In a fire nozzle, water leaves through the ring between the barrel's lip and a body in its middle. You are designing that body; 60 are needed a year.

Heights from the lip's plane, forward positive:
- The barrel's bore is 64 mm and opens from −15 mm to an 80 mm lip at 0.
- A central stem, 13 mm hexagon, ends in a shoulder at −7 mm. From there an M10 stud runs 34 mm forward. An M10 lock nut, 11.4 mm high, goes on last.
- 80 L/s must pass with 8 bar at the ring, which takes an opening of about 2,000 mm².
- Water at up to 12 bar pushes forward on the body, with as much as 3.9 kN over the barrel's bore.
- Dirty water with sand, at about 40 m/s.

The opening decides the shape. With a 64 mm rim standing 4 mm ahead of the 80 mm lip, the shortest gap is √(8² + 4²) = 8.9 mm. Around a mean diameter of 72 mm that gives 2,020 mm².

Behind the rim a cone leads the water outward. It grows from 20 mm, wider than the stem's hexagon, to 64 mm over 11 mm of length. The rim then runs straight for 9 mm, so the whole body is 20 mm long and the stud still has 14 mm left for the lock nut.

Everything is round, so it is turned from 6061-T6. Hard anodising gives it a skin against sand. An M10 thread runs right through: the body screws down to the stem's shoulder, and the nut in front locks it and backs it against the water's push.

CAD program (OpenSCAD, mm):

```openscad
// Baffle. z points forward; the plane of the barrel's lip is at z = 410.

$fn = 96;

STEM_END = 403;
BAFFLE_L = 20;  // leaves a ring of 2020 mm2 round the baffle. 80 L/s take 8 bar there
BORE_D = 10;
STEM_D = 20;
BAFFLE_D = 64;
CONE_L = 11;
CHAMFER = 1;

// The (radius, z) corners of the half section
BAFFLE_SECTION = [
    [BORE_D / 2, STEM_END],
    [STEM_D / 2, STEM_END],
    [BAFFLE_D / 2, STEM_END + CONE_L],
    [BAFFLE_D / 2, STEM_END + BAFFLE_L - CHAMFER],
    [BAFFLE_D / 2 - CHAMFER, STEM_END + BAFFLE_L],
    [BORE_D / 2, STEM_END + BAFFLE_L]
];

rotate_extrude()
    polygon(BAFFLE_SECTION);
```
